- Job: close the guard round a rope's return pulley, so that no hand or stone gets in.
- Datum: the pulley's axis, with z = 0 at the underside of the tray below the pulley. x runs along the rope.
- Pulley: 266 diameter, from z = 5 to 45; its axle's head reaches z = 54.
- Tray: folded, with upright walls whose outer faces are at x = ±142 and whose tops are at z = 57. It is open at its ends, y = ±145.
- Four posts with M5 threads stand at x = ±125, y = ±90, their tops at z = 57.
- The rope passes through slots in one tray wall, so that side needs no further opening.
- Outdoors, near the ground; taken off by hand for service.
- 40 a year.

The tray already closes two sides, so the cover only has to close the top and the other two. One U of 2 mm stainless sheet does that with two folds and no welds.

It is 284 long, flush with the tray's walls, and 298 wide. Its inner faces lie at y = ±147, which leaves 2 mm beside the tray's ends and 14 mm beside the pulley. The skirts reach down to z = 0. The top rests on the posts at z = 57, 3 mm above the axle's head.

Four 5.5 mm holes take M5 screws from above, so the pulley can be reached without touching the rope's tension. The cut outline is broken by 0.3 mm because people handle it. Stainless needs no paint that flying grit would chip.

The part in FreeCAD (millimetres):

```python
"""Pulley cover, drawn upside down: z = 0 is the top's outer face, which lies at the brief's z = 59 once fitted."""

import FreeCAD as App
import Part
from FreeCAD import Vector

CLEAR = {3: 3.2, 5: 5.5, 6: 6.6, 8: 9, 10: 11, 12: 13}  # clearance holes by thread
EDGE_BREAK = 0.3  # brushed onto cut edges that hands meet, on pieces too large to tumble
PAN = (284, 290, 55)
PAN_T = 2
PAN_POSTS = (250, 180)
BOTH = (-1, 1)


def grid(dx, dy):
    return [(i * dx / 2, j * dy / 2) for i in BOTH for j in BOTH]


def holes(piece, d, places):
    """Drills the piece down each place's z, right through."""
    return piece.cut([Part.makeCylinder(d / 2, 1000, Vector(x, y, -500)) for x, y in places])


def break_edges(sheet, length, height, thickness, size):
    """Chamfers the cut outline of the channel, on both sides; size 0 leaves it as the laser cuts it."""
    def sharp(edge):
        centre = edge.CenterOfMass
        return abs(abs(centre.x) - length / 2) < 0.01 or abs(centre.z - height) < 0.01

    if not size:
        return sheet
    return sheet.makeChamfer(size, [edge for edge in sheet.Edges if abs(edge.Length - thickness) > 0.01 and sharp(edge)])


def channel(length, width, height, thickness, radius):
    """Sheet folded to a U along X: its back lies on z = 0, its legs stand up."""
    def block(width, bottom, radius):
        box = Part.makeBox(length, width, height - bottom, Vector(-length / 2, -width / 2, bottom))
        bends = [e for e in box.Edges if abs(e.CenterOfMass.x) < 0.01 and abs(e.CenterOfMass.z - bottom) < 0.01]
        return box.makeFillet(radius, bends)

    outside = block(width, 0, radius + thickness)
    inside = block(width - 2 * thickness, thickness, radius)
    return outside.cut(inside).removeSplitter()


edge = EDGE_BREAK

length, width, height = PAN
cover = channel(length, width + 4 * PAN_T, height + 2 * PAN_T, PAN_T, PAN_T)
cover = break_edges(cover, length, height + 2 * PAN_T, PAN_T, edge)
cover = holes(cover, CLEAR[5], grid(*PAN_POSTS))

result = cover
Part.show(result)
```
